Closing the top of a robot's two-camera head, this cover meets the lower shell at a level, elliptical rim 216 mm wide and 178 mm deep. From the rim's middle, with y backward, screws come up through the lower shell at (58, 46), (−58, 46) and (0, 68), and reach 9 mm above the rim. The cameras' rear corners stand 8 mm above it, out to x = ±71 at y = −36. The cover carries no load but a hand's touch, should be light because a small servo tilts the head, and must show no screws from above. Sixty heads are built a year.

A shallow half ellipsoid, 28 mm high, continues the rim and leaves over 15 mm of inside height at the cameras' corners, where 8 is needed. It is printed in PA12 powder, then smoothed and painted; 60 a year do not pay for a mould.

The wall is 2.5 mm at top and rim, enough for a touched cover and light for the tilt servo.

Three posts of 9 mm grow down from the roof to the rim, over the screws. Each has a blind 2.3 mm hole, 10.5 mm deep, in which a 2.9 mm tapping screw cuts its own thread. About 7 mm of material remains above each hole, so nothing shows outside. The posts are printed in one with the shell and need no inserts.

The part in CadQuery (millimetres):

```python
"""Crown."""

import cadquery as cq

COVER_WALL = 2.5
POST_D = 9
HEAD_HALF = 108
HEAD_DEEP = 89
CROWN_H = 28
CROWN_POSTS = ((58, 46), (-58, 46), (0, 68))


def head_half(high, wall=0):
    """Half an ellipsoid on the head's rim: the crown above it, or the jaw below."""
    low, top = (0, 90) if high > 0 else (-90, 0)
    ball = cq.Workplane("XY").sphere(1, angle1=low, angle2=top).rotate((0, 0, 0), (0, 0, 1), 90)
    scale = cq.Matrix([[HEAD_HALF - wall, 0, 0, 0], [0, HEAD_DEEP - wall, 0, 0], [0, 0, abs(high) - wall, 0]])
    return cq.Workplane(obj=ball.val().transformGeometry(scale))


posts = cq.Workplane("XY", origin=(0, 0, -1)).pushPoints(CROWN_POSTS).circle(POST_D / 2).extrude(60)
holes = cq.Workplane("XY").pushPoints(CROWN_POSTS).circle(2.3 / 2).extrude(10.5)

crown = head_half(CROWN_H).cut(head_half(CROWN_H, COVER_WALL).cut(posts)).cut(holes)

result = crown
```
